- Chassis of a push-along toy: joins front axle, drive unit and body. Datum: floor, middle of the toy; y to the rear; mm.
- Body: two shells close round its edge in a groove, z 6.3 to 8.4. Inside, 63 wide, y −30.4 to 29.7, rounded round two feet; between them the front wall stands back at y −22. Over the front axle a ledge presses down at z 8.2.
- Front axle: 2.0 wire at y −20.5, z 5.5, slid in sideways. Wheels 11 × 3.4 at x ±17.1.
- Drive unit, from above: case 20.4 wide, passing through between y −10 and 24. Tabs at x 0, y −13.4 and 27.3, underside z 12, 1.3 thick, for 2.3 × 6 tapping screws. Tubes 4.8 across, both sides, at y 13.5, z 13.5.
- Drive wheels: 27.4 across, 6 wide, x ±19, on the tubes' axis.
- Load: 23 N on the front axle.
- 300,000 yearly.

The shells' groove can hold the plate on its own, so I make it a flat 1.2 mm sheet of ABS, moulded, with its edge 0.3 mm clear of the walls.

Each front bearing is split along the axle: a stirrup under the wire, and beside it a saddle over it, each 2.2 mm wide. The axle slides in sideways and cannot drop out. Windows above the stirrups let the mould reach their seats, so no slide is needed.

Pads 0.15 mm high stand over these bearings. The ledge meets them first, and the load goes straight to the axle. Each saddle takes 11.4 N on 2 × 2.2 mm, or 2.6 MPa.

The middle is mostly opening, so a frame 3.6 mm high stiffens it: two cheeks beside the case, notched for the tubes, and a cross wall at each tab. Bosses with 1.8 mm pilots rise to z 12 under the tabs. Slots clear the drive wheels by 0.7 mm on each side.

CAD program (CadQuery, mm):

```python
"""Floor plate."""

import math
import cadquery as cq

FRONT, REAR = -1, 1  # the two sides of a parting, along y
WALL = 1.4
BOSS_DRAFT = 1
GAP = 0.1  # round a piece that lies in another
LEG = [(2, 6, 31.8, 29.4, 30, 2.5), (6.5, 4, 33.1, 32.3, 31.3, 2.6), (11.5, 4.4, 33, 31.2, 31.2, 2.7),
       (16.3, 5.6, 32, 28.5, 30.4, 2.6), (18.1, 6, 31.2, 23.5, 29.9, 2.4), (18.7, 6, 30.8, 15, 29.6, 2.5),
       (20.4, 6, 30.1, 14.2, 29, 2.7), (23.5, 6, 28, 13.4, 27.5, 2.8), (27, 6, 25.7, 12.6, 25, 2.9),
       (29.2, 6.1, 25.2, 12.3, 19.5, 2.9), (30.1, 6.9, 24.6, 11.6, 13.5, 2.8), (30.6, 10.5, 22, 8.5, 8.5, 2.7)]
MOTOR_HUMP = [(1, -19, 19, 0, 31.1, 4), (18, -19, 19, 0, 31.8, 4), (30, -18, 18, 0, 27.5, 3.5),
              (37, -16, 16, 0, 19.5, 3), (39.8, -12, 12, 0, 11, 2.6), (40.3, -6, 6, 0, 4, 2)]
HEEL_FULLNESS = 3
SHELF, SHELF_Y = [(15, -1, 0), (15, 17.5, 1)], (24.4, 22.3)
TOE_X = 18.5
PILOT_D = 1.8
BOSS_D = 4.6
PLATE_Z = 6.8
PLATE_T = 1.2
FRONT_Y, FRONT_WHEEL_D, FRONT_WHEEL_W, FRONT_WHEEL_X = -20.5, 11, 3.4, 17.1
STIRRUP_X, BEARING_W, PAD_H = 10.7, 2.2, 0.15
CHEEK_T, CHEEK_Z, CHEEK_FRONT = 1.2, 11.6, -17.4
AXLE_Y, TYRE_D = 13.5, 27
AXLE_Z, FRONT_Z = TYRE_D / 2, FRONT_WHEEL_D / 2
AXLE_D = 2
RUNNING = 0.15
DRIVE_AXLE_L = 44
CASE_Z = 9.2
CASE_WALL = 1
TUBE_D = 4.8
TUBE_Z = 15
TABS = (-26.9, 13.8)
TAB_Y = -1.5
WHEEL_W = 6


def faired(rows):
    """The smooth run that a list of rows steers."""
    for _ in range(5):
        cut = [tuple(u + (v - u) * t for u, v in zip(a, b)) for a, b in zip(rows, rows[1:]) for t in (0.25, 0.75)]
        rows = [rows[0], *cut, rows[-1]]
    return rows


def oval(x0, x1, depth, fullness, side):
    """Points of a level section, with its seam away from the side that is kept; square ones get draft on their flanks."""
    points, slope = [], (fullness - 2) * math.tan(math.radians(BOSS_DRAFT))
    for k in range(28):
        turn = 2 * math.pi * k / 28
        u, v = side * math.sin(turn), -side * math.cos(turn)
        reach = (abs(u) ** fullness + abs(v) ** fullness) ** (-1 / fullness)
        width = (x1 - x0) / 2 - slope * side * depth * v * reach
        points.append(((x0 + x1) / 2 + width * u * reach, depth * v * reach))
    return points


def rod(at, way, d, length, draft=0):
    """A pin, boss or bore from a point; it widens along its way by draft."""
    wide = d + 2 * length * math.tan(math.radians(draft))
    at, way = cq.Vector(*at), cq.Vector(*way)
    if draft:
        return cq.Solid.makeCone(d / 2, wide / 2, length, at, way)
    return cq.Solid.makeCylinder(d / 2, length, at, way)


def shelf_depth(z):
    return SHELF_Y[0] + (SHELF_Y[1] - SHELF_Y[0]) * z / SHELF[-1][1]


TAB_Z = AXLE_Z + TAB_Y


def plate_lobe(rows, side, fullness=None):
    """The plate's part in the room in the base at its height, with clearance."""
    _, x0, x1, front, back, n = min(faired(rows), key=lambda row: abs(row[0] - PLATE_Z))
    inset = WALL + 0.3
    points = oval(x0 + inset, x1 - inset, (front if side == FRONT else back) - inset, fullness or n, side)
    half = cq.Workplane("XY", origin=(0, side * 20, PLATE_Z)).box(80, 40, 40)
    return (
        cq.Workplane("XY", origin=(0, 0, PLATE_Z))
        .spline(points, periodic=True, parameters=list(range(29)), makeWire=True)
        .extrude(PLATE_T)
        .intersect(half)
    )


def rounded_pair(y, z, spacing, width, length, height, r):
    """Two upright blocks with rounded corners, side by side."""
    return (
        cq.Workplane("XY", origin=(0, y, z))
        .rarray(spacing, 1, 2, 1)
        .rect(width, length)
        .extrude(height)
        .edges("|Z")
        .fillet(r)
    )


def drafted_block(x, y0, y1, z0, z1, spread):
    """A block across the middle, whose sides all move out by spread on the way up."""
    return (
        cq.Workplane("XY", origin=(0, (y0 + y1) / 2, z0))
        .rect(2 * x, y1 - y0)
        .workplane(offset=z1 - z0)
        .rect(2 * (x + spread), y1 - y0 + 2 * spread)
        .loft(ruled=True)
    )


def stirrup_windows():
    """Windows over the stirrups, through which the mould reaches their seats."""
    return (
        cq.Workplane("XY", origin=(0, FRONT_Y, FRONT_Z))
        .rarray(2 * STIRRUP_X + BEARING_W, 1, 2, 1)
        .box(BEARING_W, AXLE_D + RUNNING, 4, centered=(True, True, False))
    )


top, seat = PLATE_Z + PLATE_T, (AXLE_D + RUNNING) / 2
outer, case_x = seat + 1.2, CASE_Z + CASE_WALL + GAP

toe_depth = shelf_depth(top) - WALL - 0.3
toe = cq.Workplane("XY", origin=(0, -toe_depth / 2, PLATE_Z)).rect(2 * TOE_X, toe_depth).extrude(PLATE_T)
plate = (
    plate_lobe(LEG, FRONT)
    .union(plate_lobe(LEG, REAR, HEEL_FULLNESS))
    .mirror("YZ", union=True)
    .union(plate_lobe(MOTOR_HUMP, REAR))
    .union(toe)
)

# Notches for the front wheels, slots for the drive wheels, and the cradle's opening
notches = rounded_pair(FRONT_Y - 10, PLATE_Z, 2 * FRONT_WHEEL_X - FRONT_WHEEL_W - 4 * GAP + 20,
                       20, FRONT_WHEEL_D + 21, PLATE_T, 0.6)
slots = rounded_pair(AXLE_Y, PLATE_Z, DRIVE_AXLE_L - WHEEL_W, WHEEL_W + 1.4, TYRE_D - 0.6, PLATE_T, 1)
opening = (
    cq.Workplane("XY", origin=(0, AXLE_Y + sum(TABS) / 2, PLATE_Z))
    .rect(2 * case_x, TABS[1] - TABS[0] - BOSS_D - 1.2)
    .extrude(PLATE_T)
    .edges("|Z")
    .fillet(0.3)
)
plate = plate.cut(notches).cut(slots).cut(opening)

# The cradle is a closed frame: two cheeks, notched for the case's tubes, and a cross wall at each tab
spread = (CHEEK_Z - top) * math.tan(math.radians(1))
wall_front, wall_rear = (AXLE_Y + y for y in TABS)
cradle = (
    drafted_block(case_x + CHEEK_T, CHEEK_FRONT, wall_rear + CHEEK_T / 2, top, CHEEK_Z, -spread)
    .cut(drafted_block(case_x, wall_front + CHEEK_T / 2, wall_rear - CHEEK_T / 2, top, CHEEK_Z, spread))
    .cut(drafted_block(case_x, CHEEK_FRONT - 5, wall_front - CHEEK_T / 2, top, CHEEK_Z, spread))
)
plate = plate.union(cradle).cut(rod((-TUBE_Z, AXLE_Y, AXLE_Z), (1, 0, 0), TUBE_D + 0.4, 2 * TUBE_Z))

# Bosses under the case's tabs
for y in TABS:
    plate = plate.union(rod((0, AXLE_Y + y, TAB_Z), (0, 0, -1), BOSS_D - 0.2, TAB_Z - top, 1))
    plate = plate.cut(rod((0, AXLE_Y + y, TAB_Z), (0, 0, -1), PILOT_D, TAB_Z - PLATE_Z + 1, -0.3))

# Pads over the front bearings take the ledge's load straight down to the axle
plate = plate.union(
    rounded_pair(FRONT_Y, top, 2 * STIRRUP_X + BEARING_W, BEARING_W + 3.6, 2 * outer - 0.4, PAD_H, 0.5)
)

# Each front bearing is a stirrup under the axle and a saddle over it, side by side
saddle = (
    cq.Workplane("YZ", origin=(STIRRUP_X, FRONT_Y, FRONT_Z))
    .center(0, (PLATE_Z - FRONT_Z) / 2)
    .rect(2 * outer, PLATE_Z - FRONT_Z)
    .extrude(2 * BEARING_W)
)
stirrup = (
    cq.Workplane("YZ", origin=(STIRRUP_X, FRONT_Y, FRONT_Z))
    .moveTo(-outer, 0)
    .threePointArc((0, -outer), (outer, 0))
    .close()
    .extrude(BEARING_W)
)
bearing = saddle.union(stirrup)
plate = (
    plate.union(bearing)
    .union(bearing.mirror("YZ"))
    .cut(rod((-FRONT_WHEEL_X, FRONT_Y, FRONT_Z), (1, 0, 0), 2 * seat, 2 * FRONT_WHEEL_X))
    .cut(stirrup_windows())
)

result = plate
```
